This part clamps the outer rings of a pair of angular-contact bearings, 35 mm across, into the housing at the driven end of a ball screw in a lifting table. Take the rings' end face as datum: the housing's face, 65 x 55 mm, lies 0.3 mm behind it, with four M5 screws at ±26 and ±20 mm from the axis. The rings may be pressed only outside 28 mm diameter; inside that a 21 mm spacer and the 20 mm screw turn. When the table is down, screw heads on the travelling nut come to 5.3 mm in front of the datum at worst, with the thickest levelling shim behind the housing. The working thrust, up to 4.8 kN, pushes the bearings into the housing, away from this part. Dry, lightly greased surroundings; make 3,200 a year.

Since the thrust goes the other way, this part only has to keep the rings seated. A flat plate does that: S355, laser-cut, tumbled and zinc-plated, with no machining.

The rings stand 0.3 mm proud of the housing, so the plate meets them first and the screws press on the bearings before anything else. The 29 mm hole leaves a 3 mm wide band on the outer ring. It clears the turning 21 mm spacer by 4 mm all round.

Thickness is limited by the nut. At 4 mm, the nut's screw heads stop 1.3 mm short of the plate in the worst case with the table down; they would strike a 6 mm plate.

The four 5.5 mm holes pass the housing's own M5 screws, so the cap needs none of its own. The outline is 67 x 55 mm with 6 mm corners and covers nearly all of the housing's face.

CAD program (CadQuery, mm):

```python
"""Thrust cap."""

import cadquery as cq

CLEAR = {3: 3.4, 4: 4.5, 5: 5.5, 6: 6.6, 8: 9}  # ISO 273 clearance holes


def four(x, y, about=(0, 0)):
    return [(about[0] + i * x, about[1] + j * y) for i in (1, -1) for j in (-1, 1)]


THRUST_SCREWS = four(26, 20)
THRUST_SIZE = (65, 55)
THRUST_CAP_T = 4
THRUST_LIP = (29, 4)

cap = (
    cq.Workplane("XY")
    .rect(THRUST_SIZE[0] + 2, THRUST_SIZE[1])
    .extrude(THRUST_CAP_T)
    .edges("|Z")
    .fillet(6)
    .faces(">Z")
    .workplane(origin=(0, 0, THRUST_CAP_T))
    .hole(THRUST_LIP[0])
    .pushPoints(THRUST_SCREWS)
    .hole(CLEAR[5])
)

result = cap
```
